Ground contacts flank the 6 Gb/s signal pairs of a drive's second port, and must touch before the signals do when the drive is plugged into a running server. They lie in a row of contacts at 0.8 mm pitch on the underside of a plastic tongue, flush with it; from the front of the plug's 1.7 mm thick wall the tip is 4.4 mm ahead and the solder pad runs from 4.7 to 6.2 mm behind, on a circuit board whose near face is 2.42 mm above the contact face. The pairs need 100 ±15 ohm, the contact face is 0.5 mm wide, the server's springs must slide on without catching, and 6,000,000 are needed a year, three to a drive.

Impedance matters here and current hardly does. Thick blades side by side act as capacitor plates and pull the impedance down, so I stamp this one from brass only 0.25 mm thick (C260, gold-plated). The result is to be tested on the finished plug.

The tail narrows to 0.37 mm, which leaves 0.43 mm between neighbours at 0.8 pitch for soldering.

From the underside of the tongue the blade has to climb past the tongue's whole thickness to the board. A 45° joggle with a straight of 2.3 mm does that, and still leaves 1.1 mm of flat tail on the pad.

The tip bends 15° up into the tongue, so the springs meet a slope. Barbs of 0.04 mm a side hold the blade in the wall.

The part in CadQuery (millimetres):

```python
"""Long port B blade. The front of the plug's wall is at y = 4.6 and the contact face at z = 10.685; the tip points to -y, the board lies above."""

from math import cos, radians, sin
import cadquery as cq


def mirrored(half):
    """A closed row of corners from its +x half."""
    return half + [(-x, y) for x, y in reversed(half)]


HEIGHT = 14.8
MOUNT_Y = (14, 90.6)
BOARD_Z = 13.1
BOARD_FRONT = 6.4
TONGUE_Z = HEIGHT - 3.5
TONGUE_T = 1.23
PLUG_WALL = MOUNT_Y[0] - 9.4
PLUG_BACK = BOARD_FRONT - 0.1
PORT_B_W = 0.5
BARB = 0.04
SIGNAL_T = 0.25
LONG_TIP = PLUG_WALL - 4.4
JOGGLE_Y = 6.6
JOGGLE_R = 0.75
JOGGLE_ANGLE = 45
TAIL_Y = 10.6
TOE_SHARE = 0.7
TOE_ANGLE = 15
TOE_L = 0.55
PORT_B_BLADE = (PORT_B_W, 0.37, SIGNAL_T, TONGUE_Z - TONGUE_T / 2)


def blade_nose(width, tip):
    return [(TOE_SHARE * width / 2, tip), (TOE_SHARE * width / 2, tip + 0.6), (width / 2, tip + 0.8)]


def blade_outline(width, tail, tip, end):
    return mirrored([*blade_nose(width, tip), (width / 2, PLUG_WALL + 0.2), (width / 2 + BARB, PLUG_BACK - 0.4), (width / 2 + BARB, PLUG_BACK - 0.2),
                     (tail / 2, PLUG_BACK + 0.2), (tail / 2, end)])


def toe_run(thickness):
    return 2 * thickness * sin(radians(TOE_ANGLE)) + TOE_L * cos(radians(TOE_ANGLE))


def blade_side(tip, thickness, z, offset):
    """Corners of the bent strip, from toe to tail, at an offset above its centre line."""
    toe, slope = radians(TOE_ANGLE), radians(JOGGLE_ANGLE)
    toe_r, radius = 1.5 * thickness, JOGGLE_R + thickness / 2
    mid = z + thickness / 2
    top = BOARD_Z - thickness / 2
    start = tip + toe_run(thickness)
    dive = (start - toe_r * sin(toe), mid + toe_r * (1 - cos(toe)))
    arc_y, arc_z = radius * sin(slope), radius * (1 - cos(slope))
    # the straight length of the step that takes the blade up to the board
    straight = (top - mid - 2 * arc_z) / sin(slope)
    over_y = JOGGLE_Y + 2 * arc_y + straight * cos(slope)
    centre = [
        (dive[0] - TOE_L * cos(toe), dive[1] + TOE_L * sin(toe), -toe),
        (*dive, -toe),
        (start, mid, 0),
        (JOGGLE_Y, mid, 0),
        (JOGGLE_Y + arc_y, mid + arc_z, slope),
        (over_y - arc_y, top - arc_z, slope),
        (over_y, top, 0),
        (TAIL_Y, top, 0),
    ]
    return [(y - offset * sin(a), h + offset * cos(a)) for y, h, a in centre]


def blade(tip, width, tail, thickness, z):
    upper = blade_side(tip, thickness, z, thickness / 2)
    lower = blade_side(tip, thickness, z, -thickness / 2)
    strip = (
        cq.Workplane("YZ")
        .moveTo(*upper[0])
        .lineTo(*upper[1])
        .tangentArcPoint(upper[2], relative=False)
        .lineTo(*upper[3])
        .tangentArcPoint(upper[4], relative=False)
        .lineTo(*upper[5])
        .tangentArcPoint(upper[6], relative=False)
        .lineTo(*upper[7])
        .lineTo(*lower[7])
        .lineTo(*lower[6])
        .tangentArcPoint(lower[5], relative=False)
        .lineTo(*lower[4])
        .tangentArcPoint(lower[3], relative=False)
        .lineTo(*lower[2])
        .tangentArcPoint(lower[1], relative=False)
        .lineTo(*lower[0])
        .close()
        .extrude(width, both=True)
    )
    outline = (
        cq.Workplane("XY")
        .polyline(blade_outline(width, tail, tip - 0.01, TAIL_Y))
        .close()
        .extrude(HEIGHT)
    )
    return strip.intersect(outline)


result = blade(LONG_TIP, *PORT_B_BLADE)
```
